On this mower a belt takes power from the engine to a generator. We need the pulley on the generator's shaft, 200 a year.

The datum is the shaft's shoulder. From there the shaft is 20 mm in diameter and 29 mm long, with a 6 x 6 x 22 mm key and an M8 thread in its end. The belt is an XPA, 12.7 mm wide, and its middle runs 9 mm from the shoulder. The engine's pulley has a datum diameter of 200 mm and turns at 2,030 rpm, about 8 per cent less under load. The generator gives its full 5 kW only from 4,000 rpm, and then asks 14 N m, as it turns about 85 per cent of its shaft power into current.

A guard's wall stands 80 mm from the axis, and its floor 46 mm from the shoulder, with the shaft-end fixing to fit in as well. Dust gets in.

Speed settles the diameter. Under load the engine's pulley turns at about 1,870 rpm, so 4,000 rpm needs a datum diameter of 93 mm at most. I take 90 mm, which gives about 4,150 rpm.

It is turned from C45 steel bar. At the key even 6061-T6 aluminium would be strong enough: 14 N m on a 10 mm radius is 1,400 N, and over 2.5 x 16 mm of keyway side that is 35 MPa. The groove is another matter: dust gets between the belt and its flanks, and bare aluminium wears fast there, until the belt sinks and slips. Steel stands up to the dust far longer, and I accept its weight for that: 0.83 kg, where aluminium would be 0.29 kg. The pulley is zinc plated against rust, and its sizes hold after plating.

The rim is 18 mm wide, with the groove 9 mm from the flat face that sits on the shoulder. The groove is 13.75 mm deep with an angle of 34 degrees, as ISO 4183 asks for a small pulley.

A 44 mm boss brings the length to 30 mm. That supports the whole key and stands 1 mm past the shaft's end, so an end washer and M8 bolt clamp the pulley and not the shaft. With an 8 mm washer and the bolt's head it still clears the guard's floor.

The model, in build123d:

```python
"""Generator pulley, of C45 steel, as dust in the groove wears aluminium; zinc plated."""

import math
from build123d import *

GENERATOR_SHAFT = 20
PULLEY_DS = (200, 90)
PULLEY_W = 18
PULLEY_L = 30
BELT_W = 12.7
BELT_DATUM = 2.75
GROOVE_DEPTH = 13.75
GROOVE_ANGLES = (38, 34)
KEY_PLAY = 0.04


def outline(points):
    """A face through points (x, y), or (x, y, radius) where the corner is rounded."""
    marks = []
    for a, b, c in zip(points[-1:] + points[:-1], points, points[1:] + points[:1]):
        at = Vector(*b[:2])
        if len(b) < 3 or not b[2]:
            marks.append([at])
            continue
        u, v = (Vector(*a[:2]) - at).normalized(), (Vector(*c[:2]) - at).normalized()
        half = math.acos(u.dot(v)) / 2
        marks.append([at + u * (b[2] / math.tan(half)), at + (u + v).normalized() * (b[2] / math.sin(half) - b[2]), at + v * (b[2] / math.tan(half))])
    edges = [Edge.make_three_point_arc(*m) for m in marks if len(m) == 3]
    edges += [Edge.make_line(m[-1], n[0]) for m, n in zip(marks, marks[1:] + marks[:1]) if (m[-1] - n[0]).length > 1e-6]
    return upward(Face(Wire(edges)))


def upward(face):
    return face if face.normal_at().Z > 0 else -face


def turned(profile):
    """A round piece about z, from its half section (r, z)."""
    with BuildPart() as piece:
        with BuildSketch(Plane.XZ):
            add(outline(profile))
        revolve(axis=Axis.Z)
    return piece.part


def keyed(body, bore, w, depth, holes=()):
    """A hub with a keyway toward +x, and holes (diameter, places) along its axis."""
    with BuildPart() as hub:
        add(body)
        with BuildSketch():
            Rectangle(bore / 2 + depth, w + KEY_PLAY, align=(Align.MIN, Align.CENTER))
            for d, places in holes:
                with Locations(*places):
                    Circle(d / 2)
        extrude(amount=100, both=True, mode=Mode.SUBTRACT)
    return hub.part


def spigot(d, end, shoulder, flange):
    """Half section from a chamfered end to the rim of a flange."""
    return [(d / 2 - 1, end), (d / 2, end - math.copysign(1, end - shoulder)), (d / 2, shoulder), (flange / 2, shoulder)]


def mouth(bore, end, other):
    """Half section of a bore, from the lead-in at one end."""
    return [(bore / 2 + 0.8, end), (bore / 2, end - math.copysign(0.8, end - other)), (bore / 2, other)]


GENERATOR_KEY_SIZE = (6, 6, 22)
GROOVE_SLOPES = [math.tan(math.radians(a / 2)) for a in GROOVE_ANGLES]
GROOVE_ROOTS = [BELT_W - 2 * GROOVE_DEPTH * slope for slope in GROOVE_SLOPES]
GENERATOR_PULLEY = (PULLEY_DS[1], GENERATOR_SHAFT, 44, GENERATOR_KEY_SIZE[0], GROOVE_ROOTS[1])
KEYWAY = 3


def pulley(datum, bore, boss, key, root):
    """Its flat face lies on z = 0 and its boss points up."""
    r, mid = datum / 2 + BELT_DATUM, PULLEY_W / 2
    groove = [(r, mid + BELT_W / 2), (r - GROOVE_DEPTH, mid + root / 2), (r - GROOVE_DEPTH, mid - root / 2), (r, mid - BELT_W / 2)]
    return keyed(turned([*mouth(bore, 0, PULLEY_L), *spigot(boss, PULLEY_L, PULLEY_W, 2 * r), *groove, (r, 0)]), bore, key, KEYWAY)


result = pulley(*GENERATOR_PULLEY)
```
